- Roof of a robot's cabinet frame, 0.9 m up, so mass matters.
- x from centre, y from the axle (front negative), z from its underside.
- Uprights, M5 from above: (±173; −110, 165).
- Door couplings, 16 mm: (±173, −173); motor mounts, M4: (±131; −191, −155).
- Lock, M4: (19, −175), (43, −175); 200 N.
- Shut doors rest at y −205, x ±38, z 12, with 10 N each; their lock keepers pass within x ±33.
- Side panels, M4 from above: (±177; −85, 35, 148).
- Cap: pins (±68, −125), screws from below (±125, 210); 50 N push.
- Rear-panel angles, M5 from below: (±90, 192).
- Circuit board, 170 × 84, at y 62, M3: (±80; 25, 99), (−25, 25), (0, 99); computer, M4: (±56; 140, 190).
- Cables, 20 mm: (±170; −139, 90); bay wires at the rear middle.
- 13 mm screw heads pass down at (±173; −20, 123).
- 1,500 a year.

This sheet is mostly a mounting surface high up, so I choose 3.04 mm aluminium 5052. It weighs about 1.25 kg; steel of the same thickness would weigh about 3.65 kg.

Laser cutting places all the holes in one go. One fold turns the front edge up into a 22 mm lip. The lip stiffens the front edge, and its face at y −205 is the stop for both shut doors. A 66 mm gap in it lets the lock keepers through, and the doors' rests at x ±38 land just beside that gap.

Nuts, studs and standoffs are pressed into the sheet on the bench, so motors, lock, board and panels go on from one side. Four 15 mm holes pass the 13 mm screw heads and their driver. A notch 140 mm wide in the rear edge takes the wires from the bays. The deck is painted.

CAD program (FreeCAD, mm):

```python
"""Top deck."""

import FreeCAD as App
import Part
from FreeCAD import Vector

SIDES = (-1, 1)  # left, right
THICK = 3.04
BEND_R = 4
CLEAR = {3: 3.4, 4: 4.5, 5: 5.5, 6: 6.6, 8: 9}
CLINCH, STUD_D, PIN_SEAT_D = {3: 4.2, 4: 5.4, 5: 6.4}, 4, 7.1  # holes for self-clinching nuts, M4 studs and M4 standoffs
CAB_W = 388
PANEL_RIB_YS, PANEL_SCREW_X = (-85, 35, 148), 177
REAR_SCREW_X, REAR_SEAT_Y = 90, 208
CAP_PINS, CAP_BOSSES = ([(s * x, y) for s in SIDES] for x, y in ((68, -125), (125, 210)))
SUPPORTS = [(s * 173, y) for s in SIDES for y in (-20, 123)]
DRIVER_WAY = 15  # passes a 13 mm screw head and its driver
ANGLE_HOLE = 16
GROMMET_HOLE = 26
STANDOFF_D = 4.2
DECK_FRONT, DECK_HALF = -205, [(175, -210), (175, -195), (188, -180), (188, 150), (184, 177), (135, 197), (135, 217)]
LIP_H = 22
UPRIGHT_X, UPRIGHT_YS = 173, (-110, 165)
UPRIGHTS = [(s * UPRIGHT_X, y) for s in SIDES for y in UPRIGHT_YS]
DOOR_WAY, TRUNK_WAY = (170, -139), (170, 90)
DECK_GROMMETS = [(s * x, y) for x, y in (DOOR_WAY, TRUNK_WAY) for s in SIDES]
DOOR_BOARD_Y = 62
DOOR_BOARD_HOLES = [(sx * 80, sy * 37) for sx in SIDES for sy in SIDES] + [(-25, -37), (0, 37)]
HEAD_COMPUTER_Y = 165
HEAD_COMPUTER_SCREWS = [(sx * 56, sy * 25) for sx in SIDES for sy in SIDES]
PIVOT_X = 173
PIVOT_Y = -173
COUPLING_D = 15.875
MOTOR_PLATE_HOLES = [(-42, s * 18) for s in SIDES]
LOCK_Y = -189
LOCK_HOLES = [(19, 14), (43, 14)]
KEEPER_WAY = 66


def shifted(points, x=0, y=0):
    return [(u + x, v + y) for u, v in points]


def prism(points, way):
    """A polygon through the points, extruded along way."""
    return Part.Face(Part.makePolygon(points + points[:1])).extrude(way)


def bent(shape, y, z, r):
    """Rounds the edge along x that passes through (y, z)."""
    middle = Vector(0, y, z)
    return shape.makeFillet(r, [e for e in shape.Edges if e.CenterOfMass.distanceToPoint(middle) < 0.01])


def pierced(*patterns):
    """Round holes in a plate: (diameter, centres) for each size."""
    return [Part.makeCylinder(d / 2, THICK + 2, Vector(x, y, -1)) for d, centres in patterns for x, y in centres]


def motor_studs():
    return [(s * (PIVOT_X + x), PIVOT_Y + y) for s in SIDES for x, y in MOTOR_PLATE_HOLES]


def panel_screws():
    return [(s * PANEL_SCREW_X, y) for s in SIDES for y in PANEL_RIB_YS]


def roof_screws():
    return panel_screws() + shifted(HEAD_COMPUTER_SCREWS, y=HEAD_COMPUTER_Y)


def roof_angles():
    return [(s * REAR_SCREW_X, REAR_SEAT_Y - ANGLE_HOLE) for s in SIDES]


# a strip with its front lip bent up
back = DECK_HALF[-1][1]
section = [
    (DECK_FRONT, 0), (back, 0), (back, THICK),
    (DECK_FRONT + THICK, THICK), (DECK_FRONT + THICK, LIP_H), (DECK_FRONT, LIP_H),
]
strip = prism([Vector(-CAB_W / 2, y, z) for y, z in section], Vector(CAB_W, 0, 0))
strip = bent(strip, DECK_FRONT + THICK, THICK, BEND_R)
strip = bent(strip, DECK_FRONT, 0, BEND_R + THICK)

# the deck's outline
corners = DECK_HALF + [(-x, y) for x, y in DECK_HALF[::-1]]
outline = prism([Vector(x, y, -LIP_H) for x, y in corners], Vector(0, 0, 3 * LIP_H))
outline = outline.makeFillet(2, [e for e in outline.Edges if e.BoundBox.ZLength > 1])
plate = strip.common(outline)

# wires from the bays
wire_way = Part.makeBox(140, 36, THICK + 2, Vector(-70, back - 18, -1))
wire_way = wire_way.makeFillet(6, [e for e in wire_way.Edges if e.BoundBox.ZLength > 1])

# the gap in the front lip
keeper_way = Part.makeBox(KEEPER_WAY, THICK + 2, LIP_H, Vector(-KEEPER_WAY / 2, DECK_FRONT - 1, THICK + BEND_R + 0.2))
keeper_way = keeper_way.makeFillet(1.5, [e for e in keeper_way.Edges if e.BoundBox.YLength > 1])

holes = pierced(
    (GROMMET_HOLE, DECK_GROMMETS),
    (CLEAR[5], UPRIGHTS),
    (COUPLING_D + 3, [(s * PIVOT_X, PIVOT_Y) for s in SIDES]),
    (STUD_D, motor_studs() + shifted(LOCK_HOLES, y=LOCK_Y)),
    (DRIVER_WAY, SUPPORTS),
    (CLINCH[4], roof_screws()),
    (CLEAR[3] + 0.4, CAP_BOSSES),
    (CLINCH[5], roof_angles()),
    (PIN_SEAT_D, CAP_PINS),
    (STANDOFF_D, shifted(DOOR_BOARD_HOLES, y=DOOR_BOARD_Y)),
)

result = plate.cut([wire_way, keeper_way] + holes)
Part.show(result)
```
